- The straight link between a robot's elbow and wrist.
- Datum: elbow end, z toward the wrist. The end faces of the neighbours lie 291.5 mm apart; both have collars 75 mm across.
- Elbow spigot: 67.96 mm across, 24 mm long, with eight M4 radial threads at z 14, evenly spaced, the first on the x axis.
- Wrist spigot: 67.9 mm across, 8 mm long, with six M3 radial threads 4.25 mm from the end, evenly spaced, the first 30° from the x axis.
- Bending at the elbow end: up to 260 N m, when the elbow's brake catches at speed.
- A 4 mm harness runs inside; a conduit is strapped outside and people may touch the surface.
- Oil mist. Make 200 a year.

A round tube carries bending from any side and hides the harness. Matching the 75 mm collars gives a smooth outside and the largest section that fits.

I start from drawn 6061-T6 tube with a 4 mm wall, so only the ends need machining. They are faced and bored to 68 mm: 24.5 mm deep at the elbow and 8.5 mm at the wrist. The short bore at the wrist suits its short spigot.

The wall at the seats is 3.5 mm. Before the holes, 260 N m over 13,400 mm³ makes 19 MPa, so the screw holes leave ample reserve. The countersinks lie 0.3 mm deep, which keeps the flat screw heads from standing out of the round surface. The tube is then anodised.

The spigots have 0.04 and 0.1 mm of clearance, and the radial screws don't press the end faces together, so oil mist would creep past dry joints to the harness. At assembly, a bead of oil-resistant sealant round the root of each spigot fills the 0.5 mm chamfer at the tube's mouth. The same sealant goes under the screw heads, because their holes open onto the clearance behind the bead. Threadlocker seals the threads.

The model, in CadQuery:

```python
"""Forearm tube."""

import cadquery as cq

CLEAR = {2: 2.4, 3: 3.4, 4: 4.5, 5: 5.5, 6: 6.6, 8: 9}
SINK = 2.24  # ISO 10642: head over thread diameter
LEAD_IN = 0.5  # at each mouth it also holds a bead of sealant
FLUSH = 0.3
FOREARM = 392.2

NECK = 75
BRANCH = 47.7
SPIGOT = 68
BAND_W = 8.5
COLLAR = 1.5
SCREW = 3
SEAM_SCREWS = 6

BEND_REACH = 50
ROOT_SPIGOT_L = 24
ROOT_SCREW = 4
ROOT_SCREWS = 8
ROOT_ROW = 14
FORE_L = FOREARM - BRANCH - BEND_REACH - 2 * COLLAR
FORE_WALL = 4


def radial(d, z, angles):
    """Places on a cylinder, their z pointing outward."""
    return [cq.Location((0, 0, 0), (0, 0, 1), a) * cq.Location((d / 2, 0, z), (0, 1, 0), 90) for a in angles]


def sunk_hole(m, depth):
    """The room of a countersunk screw, below z = 0."""
    head, clear = SINK * m, CLEAR[m]
    return (
        cq.Workplane("XZ")
        .polyline([(0, 0.5), (head / 2 + 0.5, 0.5), (clear / 2, (clear - head) / 2), (clear / 2, -depth), (0, -depth)])
        .close()
        .revolve(360, (0, 0), (0, 1))
    )


ROOT_SEATS = radial(NECK - 2 * FLUSH, ROOT_ROW, [360 * k / ROOT_SCREWS for k in range(ROOT_SCREWS)])
FORE_SEATS = radial(NECK - 2 * FLUSH, FORE_L - BAND_W / 2, [(k + 0.5) * 360 / SEAM_SCREWS for k in range(SEAM_SCREWS)])


def forearm_tube_outline():
    """The turned outline as (radius, z) points."""
    bore, seat, outside = NECK / 2 - FORE_WALL, SPIGOT / 2, NECK / 2
    root = ROOT_SPIGOT_L + LEAD_IN
    return [
        (bore, root),
        (seat, root),
        (seat, LEAD_IN),
        (seat + LEAD_IN, 0),
        (outside, 0),
        (outside, FORE_L),
        (seat + LEAD_IN, FORE_L),
        (seat, FORE_L - LEAD_IN),
        (seat, FORE_L - BAND_W),
        (bore, FORE_L - BAND_W),
    ]


tube = cq.Workplane("XZ").polyline(forearm_tube_outline()).close().revolve(360, (0, 0), (0, 1))
for seats, m in ((ROOT_SEATS, ROOT_SCREW), (FORE_SEATS, SCREW)):
    hole = sunk_hole(m, 6).val()
    for seat in seats:
        tube = tube.cut(cq.Workplane(obj=hole.moved(seat)))

result = tube
```
